A gripper finger swings about 25° on a fixed, hardened pin, and needs a bearing between its hub and that pin.
1. The pin is 2.52 mm in diameter and ground.
2. The hub is hardened steel, 6.4 mm thick, with a ground 4.00 mm bore. It turns between two cheeks that the bearing must not touch.
3. The radial load is up to 31 N. The drive acts 0.9 mm off the hub's middle plane, so it also tries to tilt the finger.
4. It makes 180 cycles a minute from -20 to 70 °C, greased once at assembly.
5. Bores under 3 mm can't be ground in our shop.
6. Quantity: 40,000 a year.

With one greasing for life and a hardened pin, phosphor bronze is a safe running partner. It is turned from bar, and the bore needs no grinding.

The outside is 4.02 mm, a 0.02 mm press in the hub. I expect that press to close the bore by about 0.015 mm, so it is made 2.55 mm and leaves about 0.015 mm of running play on the pin.

The length is 6 mm, nearly the whole hub, to resist the tilting load; it stays 0.2 mm below each face and so clear of the cheeks. Less the chamfers, 5.4 mm bears: 31 / (2.52 × 5.4) = 2.3 MPa, which is light for bronze. Both ends are alike, with 0.15 mm chamfers outside to start the press and 0.3 mm inside to lead in the pin, so it can't be fitted the wrong way round.

The model, in OpenSCAD:

```openscad
// Pivot bush.

$fn = 96;

LEAD_IN = 0.3;  // chamfer at each end of the bore
BREAK = 0.15;  // broken edge on small turned pieces
BUSH_SEAT_D = 4;
BUSH_BORE = 2.55;
BUSH_L = 6;
BUSH_D = BUSH_SEAT_D + 0.02;  // press fit, which closes the bore by 0.015

// A turned ring, centred on the origin, with broken outer edges
// and a 90 degree lead-in at each end of the bore.
module ring(d, bore, length, edge, lead_in) {
    r = d / 2;
    bore_r = bore / 2;
    top = length / 2;

    rotate_extrude()
        polygon([
            [bore_r, -top + lead_in],
            [bore_r + lead_in, -top],
            [r - edge, -top],
            [r, -top + edge],
            [r, top - edge],
            [r - edge, top],
            [bore_r + lead_in, top],
            [bore_r, top - lead_in]
        ]);
}

ring(BUSH_D, BUSH_BORE, BUSH_L, BREAK, LEAD_IN);
```
